- Keeps four bare copper rings apart at the rear of a motor winding, and guides 24 coil ends to them.
- Datum: the motor's axis, and the plane of six post shoulders on which the part rests.
- Posts: at radius 78, every 60° from 15°, each with a 2.4 mm plastic pin that is headed over hot.
- Rings: 3 mm wire, at radii 53.1, 58.8, 64.5 and 70.2.
- Coil ends: 1.26 mm wire. Twelve teeth stand every 30° from 0°; each sends one end to radius 72.3 and one to 60.9, 66.6 or 55.2, in that order round the circle. Ends rise 1.8 mm clockwise of the tooth's middle, seen from behind, then bend anticlockwise and lap their ring for 5 mm. There each stripped end is resistance-brazed to its ring with silver alloy, with the carrier in place.
- Room: inside a 162 mm bore, 8.5 mm high.
- The voltage of a 200 V class amplifier between rings; up to 150 °C, then resin impregnation.
- 10,000 a year.

The rings are bare, at mains voltage and close to a hot winding, so the part is moulded in PPS-GF40, which stands 150 °C and the resin. It does not stand the brazing: silver alloy flows above 600 °C and PPS melts at 280 °C, while each ring lies on the floor and the coil end is 0.12 mm from a wall. No other plastic that could be moulded here stands it either. So the winding's designer is asked to have the ends joined with tin-silver solder instead, which flows at 221 °C and still holds at 150 °C. The joint may be heated to 250 °C, 30 °C below the melting point of PPS. The part is drawn for this joint: a lap of 5 mm is about four wire diameters, enough for solder, and the channel has room for it. Each end is to be tinned beforehand, so that little solder is fed above its open slot.

A 2 mm floor carries five round walls, and the rings lie in the four channels between them. Each channel is 4.5 mm wide at its root: 3 mm for the ring, 1.26 mm for the coil end beside it, and about a quarter of a millimetre of play. The walls rise to 6.3 mm, 1.3 mm above the rings, and taper by 0.88° a side to leave the mould.

All 24 coil ends must find their way as the carrier is lowered. Each has its own slot, 1.4 mm wide at the floor's top but 3 mm underneath. The slot runs 8.7 mm along the ring, so the wire's bend and lap fit too.

The floor reaches out to 161 mm diameter to take in the posts. Six 2.6 mm holes fit over their pins.

The part in build123d (millimetres):

```python
"""Bus carrier. Four channels keep the rings apart."""

import math
from build123d import *

SLOTS = 12
MOULD_DRAFT = 0.6
POSTS = 6
POST_AT = 78
PIN_HOLE = 2.6
WIRE = 1.26
LANE_0 = 72.3
BUS_D = 3
BUS_PITCH = 5.7
BUS_GRIP = 0.03
LAP = 5  # for tin-silver solder: brazing would melt the carrier
TAIL_BEND = 1.3
TAILS_AT = [LANE_0 - k * BUS_PITCH for k in (3, 2, 1, 0)]  # U, V, W and the star
BUSES_AT = [tail - (WIRE + BUS_D) / 2 + BUS_GRIP for tail in TAILS_AT]
CARRIER_D, CARRIER_T, CARRIER_H, CARRIER_WALL, CARRIER_PLAY, TAIL_SLOT, TAIL_FUNNEL = 161, 2, 6.3, 1.2, 0.15, 1.4, 3


def lean(height, draft):
    return height * math.tan(math.radians(draft))


def section(*points):
    """A half section to revolve about z, from its corners (radius, z)."""
    with BuildSketch(Plane.XZ, mode=Mode.PRIVATE) as half:
        Polygon(*points, align=None)
    return half.sketch


TEETH = [360 * k // SLOTS for k in range(SLOTS)]
PHASES = [(k + 1) % 3 for k in range(SLOTS)]


def tail_slots():
    """For each coil's end a slot through the carrier's floor, which widens downward to find it."""
    slots, before = [], TAIL_BEND + WIRE + 0.5
    for tooth, phase in zip(TEETH, PHASES):
        for r in (TAILS_AT[phase], TAILS_AT[3]):
            funnel = section((r - TAIL_FUNNEL / 2, 0), (r + TAIL_FUNNEL / 2, 0), (r + TAIL_SLOT / 2, CARRIER_T), (r - TAIL_SLOT / 2, CARRIER_T))
            slots.append(revolve(Rot(0, 0, tooth - math.degrees(before / r)) * funnel, Axis.Z, math.degrees((before + LAP + 0.6) / r), mode=Mode.PRIVATE))
    return slots


walls = [BUSES_AT[0] - BUS_D / 2 - CARRIER_PLAY - CARRIER_WALL / 2 + k * BUS_PITCH for k in range(5)]
root, tip = CARRIER_WALL / 2, CARRIER_WALL / 2 - lean(CARRIER_H, MOULD_DRAFT)
comb = [p for r in reversed(walls) for p in ((r + root, CARRIER_T), (r + tip, CARRIER_H), (r - tip, CARRIER_H), (r - root, CARRIER_T))]
with BuildPart() as carrier:
    revolve(section((walls[0] - root, 0), (CARRIER_D / 2, 0), (CARRIER_D / 2, CARRIER_T), *comb), Axis.Z)
    add(tail_slots(), mode=Mode.SUBTRACT)
    with PolarLocations(POST_AT, POSTS, 180 / SLOTS):
        Hole(PIN_HOLE / 2)

result = carrier.part
```
